- Top plate of a robot's base; carries the table's belt drive.
- Datum: motor shaft axis, on the centre line; forward positive; deck underside.
- Ledges support it from 138 to 152 out, where side walls begin. M4 screws rise at ±145, at -63, 60, 184 and 307. End frames at -88 and 332.
- Rail bed on top: M4 screws at ±53, at -60, 60, 180 and 300; 4 mm dowels 53 right, at 0 and 240.
- Motor below: 56.4 square, pilot 38.1, M4 screws on a 47.14 square, rising into the bed. Its 21 long shaft must span a belt lying 17 to 27 up.
- Idler pin, 10 across, at 285, slides 4. Its holder hangs on M4 screws at ±7, at 302 and 321.
- Sensor on top: M2.5 at ±3.5, at 23; lead at 32.
- Protective earth below, from the floor pan and on to the console: M4 screws 88 left at -38 and 70 left at 292, with toothed washers that bite through the coat.
- Load: 70 N down, 120 N along.
- 300 yearly; sizes in mm.

Everything in the drive is located from this plate, so it is milled from 6061 and then powder coated. The space between walls and frames is 420 x 304 mm. A plate of that size would leave no gap, and the coat, some 0.08 mm a face, would make it about 0.16 mm too long and too wide: the frames would meet it before they meet the side walls' ends. So it is milled to 419.6 x 303.6 mm, which leaves about 0.1 mm a side once it is coated. Threads, dowel holes and the motor's 38.2 mm bore must be masked: coated, the bore would shrink to 38.04 mm, and the 38.1 mm pilot would not enter.

At 10 mm thick it has I = 419.6 x 10³ / 12 = 35,000 mm⁴. Under 70 N spread along the middle of the 290 mm between screws it sags about 0.015 mm.

The motor would stand too low against the underside: its shaft would end 21 mm up, inside the belt's band. A 58 mm square seat, 7 mm deep, lifts the shaft's end to 28 mm and covers the whole belt. The 3 mm left above is enough, because the screws pull the motor through it against the bed.

The ledge and earth screws' threads are 7 mm deep and blind, so the top stays closed over them. The idler pin passes a slot 14.4 x 10.4 mm, which gives its 4 mm of travel.

CAD program (build123d, mm):

```python
"""Deck."""

from functools import cache
from build123d import *

PITCH = {2.5: 0.45, 3: 0.5, 4: 0.7, 5: 0.8, 8: 1.25}
CLEAR = {2.5: 2.9, 3: 3.4, 4: 4.5, 5: 5.5, 8: 9}
DOWEL_TIGHT = 3.98
BASE_W = 364
BASE_FRONT = 70
BASE_BACK = 490
HALF = BASE_W / 2
DECK_T = 10
DECK_PLAY = 0.2  # a side, to walls and frames; the powder coat takes some 0.08 of it
SIDE_W = 30
LEDGE_W = 14
SIDE_IN = HALF - SIDE_W
DECK_SCREWS = [(x * (SIDE_IN - LEDGE_W / 2), y) for x in (-1, 1) for y in (95, 218, 342, 465)]
DECK_EARTHS = [(-88, 440), (-70, 110)]
MOTOR_BOLTS = 47.14
MOTOR_PILOT = 38.1
MOTOR_SINK, MOTOR_SEAT, MOTOR_SEAT_R = 7, 58, 6.5  # sunk into the wall, so that the whole belt runs over the shaft, 15 from the flange
CENTRES = 285
PIN_BODY = 10
TAKE_UP = 4
LOCK_U = 17
LOCK_V = 7
LUG_U = 36
SENSOR_LEAD_U = 32
SENSOR_SCREW_U = 23
SENSOR_SCREW_V = 3.5
Y_MOTOR = 402
Y_BED_FIX = [(u, v) for u in (-60, 60, 180, 300) for v in (-53, 53)]
Y_BED_DOWELS = [(0, 53), (240, 53)]
UP = (0, 0, 1)
CUT = Mode.SUBTRACT
FROM_BASE = (Align.CENTER, Align.CENTER, Align.MIN)


def facing(point, way):
    """A place at point whose z runs along way."""
    return Location(Plane(point, z_dir=way))


def grid(dx, dy, at=(0, 0)):
    return [(at[0] + i * dx / 2, at[1] + j * dy / 2) for i in (-1, 1) for j in (-1, 1)]


def block(x0, x1, y0, y1, z0, z1, mode=Mode.ADD):
    with Locations(((x0 + x1) / 2, (y0 + y1) / 2, (z0 + z1) / 2)):
        Box(abs(x1 - x0), abs(y1 - y0), abs(z1 - z0), mode=mode)


def boss(points, way, d, length, mode=Mode.ADD):
    with Locations(*[facing(p, way) for p in points]):
        Cylinder(d / 2, length, align=FROM_BASE, mode=mode)


def drill(points, way, d, depth):
    boss(points, way, d, depth, CUT)


def tap(points, way, m, depth):
    """Blind threads; the tap drill goes two pitches deeper."""
    drill(points, way, m, depth)
    drill(points, way, m - PITCH[m], depth + 2 * PITCH[m])


def lead_in(points, way, d, size=0.5):
    """A 90 degree countersink at a hole's mouth."""
    with Locations(*[facing(p, way) for p in points]):
        Cone(d / 2 + size, d / 2, size, align=FROM_BASE, mode=CUT)


def window(plane, points, w, h, r, depth):
    """Rounded openings, cut against the plane's normal."""
    with BuildSketch(plane) as shape:
        with Locations(*points):
            SlotOverall(max(w, h), min(w, h), rotation=90 * (h > w)) if 2 * r >= min(w, h) else RectangleRounded(w, h, r)
    extrude(shape.sketch, -depth, dir=plane.z_dir, mode=CUT)


@cache
def make_deck():
    """Origin on the motor's shaft axis, at the underside: x forward, y right, z up. DECK_SCREWS and DECK_EARTHS are given as right, then back from the robot's front."""
    with BuildPart() as deck:
        block(Y_MOTOR - BASE_BACK + DECK_PLAY, Y_MOTOR - BASE_FRONT - DECK_PLAY, DECK_PLAY - SIDE_IN, SIDE_IN - DECK_PLAY, 0, DECK_T)
        drive_openings(CENTRES, DECK_T)
        drill([(*p, 0) for p in MOTOR_SCREWS], UP, CLEAR[4], DECK_T)
        drill([(*p, 0) for p in Y_BED_FIX], UP, 4, DECK_T)
        drill([(*p, 0) for p in Y_BED_DOWELS], UP, DOWEL_TIGHT, DECK_T)
        tap([(Y_MOTOR - y, x, 0) for x, y in DECK_SCREWS + DECK_EARTHS], UP, 4, 7)
    return deck.part


def tension_screws(centres):
    return [(centres + u, side * LOCK_V) for u in (LOCK_U, LUG_U) for side in (-1, 1)]


MOTOR_SCREWS = grid(MOTOR_BOLTS, MOTOR_BOLTS)
SENSOR_SCREWS = [(SENSOR_SCREW_U, side * SENSOR_SCREW_V) for side in (-1, 1)]


def drive_openings(centres, thick, run_out=0):
    """What a motor, an idler and a home sensor need in the wall that carries them; the motor's seat may run out at the wall's end."""
    window(Plane.XY.offset(MOTOR_SINK), [(-run_out / 2, 0)], MOTOR_SEAT + run_out, MOTOR_SEAT, MOTOR_SEAT_R, MOTOR_SINK)
    drill([(0, 0, 0)], UP, MOTOR_PILOT + 0.1, thick)
    lead_in([(0, 0, MOTOR_SINK)], UP, MOTOR_PILOT + 0.1)
    window(Plane.XY.offset(thick), [(centres, 0)], PIN_BODY + 0.4 + TAKE_UP, PIN_BODY + 0.4, 6, thick)
    drill([(*p, 0) for p in tension_screws(centres)], UP, 4, thick)
    drill([(*p, 0) for p in SENSOR_SCREWS], UP, 2.5, thick)
    drill([(SENSOR_LEAD_U, 0, 0)], UP, 4, thick)


result = make_deck()
```
